A belt pulley drives a robot's sweeping brush through this shaft, which stays in place when the brush is taken out. It runs in two bearings of 8 mm bore whose inner rings fill 11 mm and stand 0.5 mm out of the housing at each end; outboard of them sits a pulley of 8 mm bore, 20.2 mm long, fixed by one M5 set screw, its belt 6.35 mm from the rings. Inboard, the brush's end face stands 2.5 mm from the rings and has a hexagonal socket, 12.1 mm across flats, that pulls away by only 6.5 mm. It passes 0.45 N m at 1,200 rpm and 1.1 N m at peak, with up to 90 N of belt load, among dust and hair; 3,000 a year.

The brush can move only 6.5 mm, so the hexagon is 5.5 mm long and comes fully clear. It is 12 mm across flats, 0.1 mm under the socket, and its tip is tapered to find the way in.

Behind it a 15 mm collar, 2.3 mm thick, stops against the bearing's inner ring and leaves 0.2 mm to the brush. The shank is 8 mm in diameter and 32 mm long: 11 for the rings, 20.2 for the pulley and 0.8 over. The pulley holds the rings against the collar.

The belt's 90 N acts about 9 mm outside the nearer bearing's middle: 810/50 = 16 MPa in bending. The peak torque adds 1,100/101 = 11 MPa in shear. Strength isn't the issue, so I choose 303 stainless, which cuts freely and needs no plating that would build up on the bearing seat. It is turned in two set-ups, then the hexagon is milled and the piece passivated.

CAD program (CadQuery, mm):

```python
"""Spindle. It stays in the head with pulley and belt when the brush comes out"""

import math
import cadquery as cq

SHEET = 2
BRUSH_Y = 155
BRUSH_MOTOR_Y = -161
SPINDLE_D, SPINDLE_HEX, SPINDLE_NOSE = 8, 12, 5.5
UNIT_L = 11

PLATE_Y = BRUSH_MOTOR_Y - SHEET  # outer face of the plate that carries the bearings
PULLEY_Y = PLATE_Y - UNIT_L / 2  # where the pulley meets the bearings' inner rings
SPINDLE_Y, SPINDLE_L = PULLEY_Y + UNIT_L, 32  # its shoulder, and its length from there
SPINDLE_COLLAR = -BRUSH_Y - 0.2 - SPINDLE_Y
SPINDLE_TIP = -SPINDLE_COLLAR - SPINDLE_NOSE
SPINDLE_PROFILE = [(5.5, SPINDLE_TIP), (7.5, SPINDLE_TIP + 2), (7.5, 0), (SPINDLE_D / 2, 0), (SPINDLE_D / 2, SPINDLE_L - 0.5), (SPINDLE_D / 2 - 0.5, SPINDLE_L)]

spindle = (
    cq.Workplane("XZ")
    .polyline([(0, SPINDLE_TIP), *SPINDLE_PROFILE, (0, SPINDLE_L)])
    .close()
    .revolve(360, (0, 0, 0), (0, 1, 0))
)

around_hexagon = (
    cq.Workplane("XY")
    .workplane(offset=SPINDLE_TIP)
    .circle(10)
    .polygon(6, SPINDLE_HEX / math.cos(math.radians(30)))
    .extrude(SPINDLE_NOSE)
)

result = spindle.cut(around_hexagon)
```
